Four of these lugs, 80 a year, carry a glass lifter's tilting head on 40 mm pins. From the pin's axis, the sill that they are welded to has its underside 140 mm above and its back face 40 mm in front; it is 127 mm deep and 76 mm high, with 9 mm corner radii. Each lug is pulled down with up to 32 kN. A hub plate tilts with the head and stays 47.7 mm from the axis, below it when the head is level and behind it at 90°. When the head stands at 90°, the edge of its plate lies 80 mm above the axis, from 24 mm in front of it to 2 mm behind. When the head is level, the plate's other edge lies 80 mm in front of the axis, from 2 mm below it to 24 mm above. On two of the lugs, a keeper plate is held by two M6 screws, 30 mm apart and 30.7 mm above the axis. The column is painted and works outdoors.

The pin hangs behind the sill, so a lug welded only underneath would pry at the sill's lower wall. This one also runs 65 mm up the back, and puts its load into the sill's upright web.

It is laser-cut from 15.88 mm S355. The eye's 44 mm radius leaves 3.7 mm to the hub plate. Above the eye the rear edge draws in to 28 mm in front of the axis, so the head's plate stays 3 mm clear at 90°. The front edge runs straight from the eye to the sill and passes the level plate by 3.4 mm. The narrowest section there is about 71 mm wide and sees some 150 MPa from pull and bending.

The bore is cut small and finished in line with the other three after welding, with 0.8 mm lead-ins. All four lugs get the M6 threads, so one part fits every place.

The model, in build123d:

```python
"""Tilt lug, lying flat: the pin's axis is z, y points up and x to the rear."""

import math
from build123d import *

T16 = 15.88
LEAD = 0.8  # chamfer at the mouth of each fitted bore
SIDES = (1, -1)
TILT_Z = 190
TILT_PIN_D = 40
GROOVE_DEEP = 3.5
KEEPER_PITCH = 30
KEEPER_LIP = 14
COL_BACK = -40
COL_DEEP = 127
COL_FOOT = 330
COL_R = 9
COL_FRONT = COL_BACK - COL_DEEP
LUG_R = 44
LUG_BACK = -28
LUG_TAIL = 395
TAIL_TIP = 6


def rounded_outline(corners):
    """A sketch through corners (x, y) or (x, y, radius)."""
    with BuildSketch() as sketch:
        with BuildLine():
            Polyline(*[c[:2] for c in corners], close=True)
        make_face()
        for x, y, r in (c for c in corners if len(c) == 3):
            fillet(sketch.vertices().sort_by_distance((x, y, 0))[0], r)
    face = sketch.face()
    return face if face.normal_at().Z > 0 else -face


def tangent_point(centre, r, point, hand):
    """Where a line from point touches the circle, on its left (1) or right (-1) as seen from the centre."""
    a = math.atan2(point[1] - centre[1], point[0] - centre[0]) + hand * math.acos(r / math.dist(centre, point))
    return centre[0] + r * math.cos(a), centre[1] + r * math.sin(a)


def eye_outline(r, corners):
    """A round eye about the origin that runs out into the corners, listed anticlockwise."""
    with BuildSketch() as sketch:
        add(rounded_outline([(0, 0), tangent_point((0, 0), r, corners[0][:2], -1), *corners, tangent_point((0, 0), r, corners[-1][:2], 1)]))
        Circle(r)
    return sketch.sketch


def half_section(points):
    """A profile of (radius, z) points, to revolve about z."""
    return Plane.XZ * rounded_outline(points)


def holes(spots, d, plane=Plane.XY, depth=None):
    """Holes of the piece in hand: right through, or from the plane inward to depth."""
    with Locations(*[plane.location * Pos(*s) for s in spots]):
        Hole(d / 2, depth) if depth is None else Cylinder(d / 2, depth, align=(Align.CENTER, Align.CENTER, Align.MAX), mode=Mode.SUBTRACT)


def fitted_bore(d, z0, z1, at=(0, 0)):
    """A bore along z, with a lead-in at both ends."""
    r = d / 2
    revolve(Pos(*at) * half_section([(0, z0), (r + LEAD, z0), (r, z0 + LEAD), (r, z1 - LEAD), (r + LEAD, z1), (0, z1)]), Axis((*at, 0), (0, 0, 1)), mode=Mode.SUBTRACT)


def pair(middle, dx, dy=0):
    return [(middle[0] + s * dx, middle[1] + s * dy) for s in SIDES]


def keeper_screws(pin_d, way):
    """Where the two screws of a pin's keeper stand, above (1) or below (-1) the pin."""
    return pair((0, way * (pin_d / 2 - GROOVE_DEEP + 0.2 + KEEPER_LIP)), KEEPER_PITCH / 2)


top, tail = COL_FOOT - TILT_Z, LUG_TAIL - TILT_Z
with BuildPart() as lug:
    extrude(eye_outline(LUG_R, [(LUG_BACK, 72, 30), (LUG_BACK, tail - 20, 20), (COL_BACK + TAIL_TIP, tail), (COL_BACK, tail), (COL_BACK, top, COL_R),
                                (COL_FRONT + COL_R, top), (COL_FRONT + COL_R, top - 14, 10)]), T16)
    fitted_bore(TILT_PIN_D, 0, T16)
    holes(keeper_screws(TILT_PIN_D, 1), 6)

result = lug.part
```
